This arm carries a tensioner's pulley and swings 45 degrees back and 5 forward from its shipped position, described here. Heights are from the engine, angles anticlockwise about the pivot. Its bush is 23 mm outside, from 20 to 40 mm up. The bearing's steel ring, 36 mm bore, sits from 24 to 40.5 mm on an axis 4.5 mm off at -24 degrees; the load is 560 N. The pulley's 56 mm rim bore starts 15 mm up. Spring coils, 44 mm outside when slack and 34.9 inside when wound, reach 20.6 mm and push a face at -6.4 degrees with 3.3 N m. A fixed tab, 14 mm high, stops faces at -6.9 and 76.9 degrees. A wave spring, 27.6 mm across, fills 11.5 to 15.5 mm; three 6 mm keys beside it rise to 18.5. A front disc has two 5 mm pegs. A 2.5 mm pin enters 32 mm out at 107.5 degrees; a pointer reads 46 mm out at 271. -40 to 120 C; 300,000 a year.

So many features in one light piece call for pressure die casting in A380. The bearing seat and the bush's bore are then machined with their shoulders, in one set-up, so that their offset holds.

The seat is 36.04 mm and the bore 22.95 mm, both tight, because aluminium shrinks away from the steel ring when cold and grows away from the bush when hot. With 4.5 mm between the axes, the hub is 2.0 mm thick on its thin side. Five 5 mm round cores lighten the other side, and the disc's pegs use the outer two. A ledge of 22.4 mm bore stops the bush.

The skirt leaves a room of at least 44.6 mm for the slack coils, and a central boss guides the last turn and pockets the wave spring. Three notches take the keys. A gap in the skirt forms both stop faces; from 16 mm up, 2 mm over the tab, a web fills it except for a slot for the spring's hook, and backs the free stop. The lug's eye reaches 1 mm down to guide the pin. The pointer is 2 mm thick, with a rib on each face. One free edge of the skirt runs out to 0.9 mm.

The model, in build123d:

```python
"""Arm."""

from math import atan2, cos, degrees, radians, sin, tan
from build123d import *

SHEET = 1.5  # of the bracket
FLANGE_Z = (SHEET, 9.5)
EDGE = 0.3
BASE_Z = 4.5
TAB_AT = 23
STOP_TAB_ANGLE, STOP_TAB_W, STOP_TAB_H = 15, 14, 9.5
PIN_AT = 32
PIN_ANGLE = 107.5
WORKING_OFFSET, OFFSET_ANGLE = 4.5, -24
PULLEY_Z = (15, 44)
RIM_BORE = 56
RING_Z = (24, 40.5)
RING_BORE = 36
RING_PRESS = 0.04
DAMPER_Z = FLANGE_Z[1]
DAMPER_T = 2
DAMPER_D = 32.4
KEYS = 3
KEY_ANGLE = 0
KEY_W = 6
KEY_H = 7
KEY_DRAFT = 0.5
GRIP = 0.08
WAVE_Z = DAMPER_Z + DAMPER_T
WAVE_H = 4
BUSH_OD = 23
BUSH_PRESS = 0.05  # the arm is bored under size, since at 120 C it grows 0.026 more than the bush
BUSH_Z, LEDGE_D = 20, 22.4  # it is shut in between a ledge of the arm and the front disc
DRAFT, CORE_DRAFT = 1.5, 3
SKIRT_Z, ROOF_Z, DECK_Z = 10.5, 20.8, 22.4
BOSS_Z, WAVE_ROOM_R = WAVE_Z + 0.5, 14.3  # the boss guides the upper coils, and its pocket holds the wave spring
SKIRT_R, ROOM_R, RIM_GAP, COLLAR_D = 26, 22.3, 0.5, 40  # the room takes the spring when it is slack
SKIRT_SHIFT = 0.5  # toward the free stop, where the skirt is thickest
OPEN_SIDE = 126, 235
LUG_H, LUG_W, LUG_TOP = 4, 6.5, 35.5
EYE_D, EYE_BORE, EYE_H = 4.8, 2.7, 1  # lengthens the pin's guide toward the bracket
TOOTH = [(28.5, 2.8), (32.5, 6.3), (29.7, 8.3)]  # beside the lug: along it, and across
POINTER_ANGLE, POINTER_W, POINTER_T, POINTER_NECK, POINTER_L = 271, 9.3, 2, 37.7, 46.5
POINTER_RIBS = [  # a keel behind it and a gusset before it: face, rise, then (from, to, width) at foot and crest
    (SKIRT_Z, -2, (23, 39, 7.5), (23.5, 31, 4.5)),
    (SKIRT_Z + POINTER_T, 2, (23, 30, 8), (23, 25.8, 7.5)),
]
CORES, CORE_D, CORE_STEP, CORE_FLOOR = 5, 5, 28, 23  # round cores keep the hub's thick side stiff under the ring
PAD_AT, PAD_T, PAD_W, PAD_H = (SKIRT_R + 0.5, -7), 4, 6, 3
FREE_STOP, LOAD_STOP = -45, 5  # from the pinned arm
WEB_Z, WEB_ANGLE, WEB_ROUND = 16, 26, 3.5  # the skirt runs on over the stop tab, up to a slot for the spring's hook, and backs the free stop
BRACE_Z, BRACE_W, BRACE_DRAFT = 18.8, 20, 45  # over the free stop, where the last coil lies low, the roof comes down and ties the skirt to the boss
COIL_R = 19
LOW = (Align.CENTER, Align.CENTER, Align.MIN)


def polar(r, angle):
    return r * cos(radians(angle)), r * sin(radians(angle))


def slope(height, angle):
    return height * tan(radians(angle))


HUB = polar(WORKING_OFFSET, OFFSET_ANGLE)
ARM_BORE = BUSH_OD - BUSH_PRESS
STOP_HALF = degrees(atan2(STOP_TAB_W / 2 - slope(ROOF_Z - BASE_Z - STOP_TAB_H + SHEET, DRAFT), TAB_AT))  # where the drafted stop faces meet the tab
STOP_GAP = STOP_TAB_ANGLE - STOP_HALF - LOAD_STOP, STOP_TAB_ANGLE + STOP_HALF - FREE_STOP
CORE_PLACES = [Vector(WORKING_OFFSET / 2, 0) + polar((BUSH_OD + RING_BORE) / 4, CORE_STEP * (n - CORES // 2)) for n in range(CORES)]  # the thick side lies on +x


def arm_drum():
    """The arm's skirt before it is hollowed; on its thin side it follows the pulley's rim."""
    height = DECK_Z - SKIRT_Z
    with BuildPart() as drum:
        with Locations((*polar(SKIRT_SHIFT, STOP_GAP[1]), SKIRT_Z)):
            Cone(SKIRT_R, SKIRT_R - slope(height, DRAFT), height, align=LOW)
        with Locations((*HUB, SKIRT_Z)):
            r = RIM_BORE / 2 - RIM_GAP + slope(PULLEY_Z[0] - SKIRT_Z, DRAFT)
            Cone(r, r - slope(height, DRAFT), height, align=LOW, mode=Mode.INTERSECT)
    return drum.part


with BuildPart() as lug:
    with BuildSketch(Plane.XY.offset(SKIRT_Z)) as outline:
        half = LUG_W / 2
        Polygon((COIL_R, -half - 0.5), (LUG_TOP, -half), (LUG_TOP, TOOTH[0][1]), *TOOTH, (COIL_R, TOOTH[-1][1] - 1), align=None)
        fillet(outline.vertices().group_by(Axis.X)[-1], 2.3)
        fillet(outline.vertices().filter_by(lambda v: COIL_R + 1 < v.X < LUG_TOP - 2.5), 0.5)
    extrude(amount=LUG_H)
    draft(lug.faces() - lug.faces().filter_by(Axis.Z), Plane.XY.offset(SKIRT_Z), DRAFT)
    fillet(lug.faces().sort_by(Axis.Z)[-1].edges(), EDGE)
    with Locations((PIN_AT, 0, SKIRT_Z - EYE_H)):
        Cone(EYE_D / 2 - slope(EYE_H, CORE_DRAFT), EYE_D / 2, EYE_H, align=LOW)
        Cone(EYE_BORE / 2, EYE_BORE / 2 + slope(EYE_H + LUG_H, DRAFT), EYE_H + LUG_H, align=LOW, mode=Mode.SUBTRACT)

with BuildPart() as pointer:
    with BuildSketch(Plane.XY.offset(SKIRT_Z)) as outline:
        half = POINTER_W / 2
        Polygon((COIL_R, -half), (POINTER_NECK, -half), (POINTER_L, 0), (POINTER_NECK, half), (COIL_R, half), align=None)
        fillet(outline.vertices().filter_by(lambda v: v.X > COIL_R + 1), 0.8)
    extrude(amount=POINTER_T, taper=CORE_DRAFT)
    fillet(pointer.faces().sort_by(Axis.Z)[-1].edges(), 0.4)
    for face, rise, foot, crest in POINTER_RIBS:
        for z, (first, last, width) in ((face, foot), (face + rise, crest)):
            with BuildSketch(Plane.XY.offset(z)), Locations(((first + last) / 2, 0)):
                Rectangle(last - first, width)
        loft()

with BuildPart() as arm:
    add(arm_drum())
    add(lug.part, rotation=(0, 0, PIN_ANGLE))
    add(pointer.part, rotation=(0, 0, POINTER_ANGLE))
    with BuildSketch(Plane.XY.offset(SKIRT_Z)), Locations(PAD_AT):  # pad for the die's gate
        Rectangle(PAD_T, PAD_W, align=(Align.MAX, Align.CENTER))
    extrude(amount=PAD_H, taper=DRAFT)

    # Boss with the wave spring's pocket, and the torsion spring's room round it
    depth, boss, floor = ROOF_Z - SKIRT_Z, DAMPER_D / 2, WAVE_Z + WAVE_H
    with BuildPart(mode=Mode.SUBTRACT) as room:
        with BuildSketch(Plane.XZ) as section:
            Polygon((boss, SKIRT_Z), (ROOM_R + slope(depth, CORE_DRAFT), SKIRT_Z), (ROOM_R, ROOF_Z), (boss + slope(depth, CORE_DRAFT), ROOF_Z), align=None)
            fillet(section.vertices().group_by(Axis.Y)[-1], 0.8)
            with Locations((0, SKIRT_Z)):
                Rectangle(COIL_R, BOSS_Z - SKIRT_Z, align=Align.MIN)
        revolve(axis=Axis.Z)
        with BuildSketch(Plane.XY.offset(ROOF_Z)):  # brace
            Rectangle(SKIRT_R, BRACE_W, rotation=STOP_GAP[1], align=(Align.MIN, Align.CENTER))
        extrude(amount=BRACE_Z - ROOF_Z, taper=BRACE_DRAFT, mode=Mode.SUBTRACT)
        fillet(room.edges().filter_by_position(Axis.Z, BRACE_Z - 0.01, BRACE_Z + 0.01).filter_by(GeomType.CIRCLE), 0.8)
    with Locations((0, 0, BOSS_Z)):
        Cone(WAVE_ROOM_R + slope(floor - BOSS_Z, CORE_DRAFT), WAVE_ROOM_R, floor - BOSS_Z, align=LOW, mode=Mode.SUBTRACT)
    fillet(arm.edges().filter_by(GeomType.CIRCLE).filter_by_position(Axis.Z, floor, floor), 0.55)

    # Gaps in the skirt: the open side, and the one between the stop faces, less its web
    with BuildPart(mode=Mode.SUBTRACT) as gaps:
        with BuildSketch(Plane.XY.offset(ROOF_Z)):
            for first, last in (OPEN_SIDE, STOP_GAP):
                with BuildLine():
                    inner = CenterArc((0, 0), COIL_R, first, last - first)
                    outer = CenterArc((0, 0), SKIRT_R + 3, first, last - first)
                    Line(inner @ 0, outer @ 0)
                    Line(inner @ 1, outer @ 1)
                make_face()
        extrude(amount=-depth, taper=-DRAFT)
        with BuildSketch(Plane.XY.offset(WEB_Z)):
            Rectangle(2 * SKIRT_R, 2 * SKIRT_R, rotation=WEB_ANGLE, align=Align.MIN)
        extrude(amount=depth, taper=-CORE_DRAFT, mode=Mode.SUBTRACT)
        fillet(gaps.edges().filter_by_position(Axis.Z, WEB_Z - 0.01, WEB_Z + 0.01).sort_by(Axis.X)[0], WEB_ROUND)

    # Notches for the damping ring's keys, which bear at their tips
    width = KEY_W - 2 * slope(KEY_H, KEY_DRAFT) - GRIP + 2 * slope(KEY_H, DRAFT)
    with BuildSketch(Plane.XY.offset(WAVE_Z)), PolarLocations(WAVE_ROOM_R - 1, KEYS, KEY_ANGLE):
        Rectangle(COIL_R - WAVE_ROOM_R, width, align=(Align.MIN, Align.CENTER))
    extrude(amount=KEY_H + 1, taper=DRAFT, mode=Mode.SUBTRACT)

    # Eccentric hub with a collar for the inner ring
    with BuildPart(mode=Mode.PRIVATE) as hub:
        with BuildSketch(Plane.XZ):
            seat, (low, top) = (RING_BORE + RING_PRESS) / 2, RING_Z
            Polygon((0, DECK_Z), (COLLAR_D / 2 + slope(low - DECK_Z, CORE_DRAFT), DECK_Z), (COLLAR_D / 2, low), (seat, low), (seat, top), (0, top), align=None)
        revolve(axis=Axis.Z)
    add(Pos(*HUB) * hub.part)
    fillet(arm.edges().filter_by(GeomType.CIRCLE).filter_by_position(Axis.Z, DECK_Z, DECK_Z).sort_by(SortBy.RADIUS)[0], 0.55)
    with Locations((0, 0, BUSH_Z)):
        Cylinder(ARM_BORE / 2, RING_Z[1], align=LOW, mode=Mode.SUBTRACT)
    Hole(LEDGE_D / 2)
    chamfer(arm.edges().group_by(Axis.Z)[-1], EDGE)

    # Cored holes in the hub's thick side; the front disc's pegs sit in the outer two
    with BuildSketch(Plane.XY.offset(RING_Z[1]).rotated((0, 0, OFFSET_ANGLE))), Locations(*CORE_PLACES):
        Circle(CORE_D / 2)
    extrude(amount=CORE_FLOOR - RING_Z[1], taper=DRAFT, mode=Mode.SUBTRACT)
    fillet(arm.faces().filter_by(Axis.Z).filter_by(lambda f: abs(f.center().Z - CORE_FLOOR) < 0.01).edges(), 0.8)

result = arm.part
```
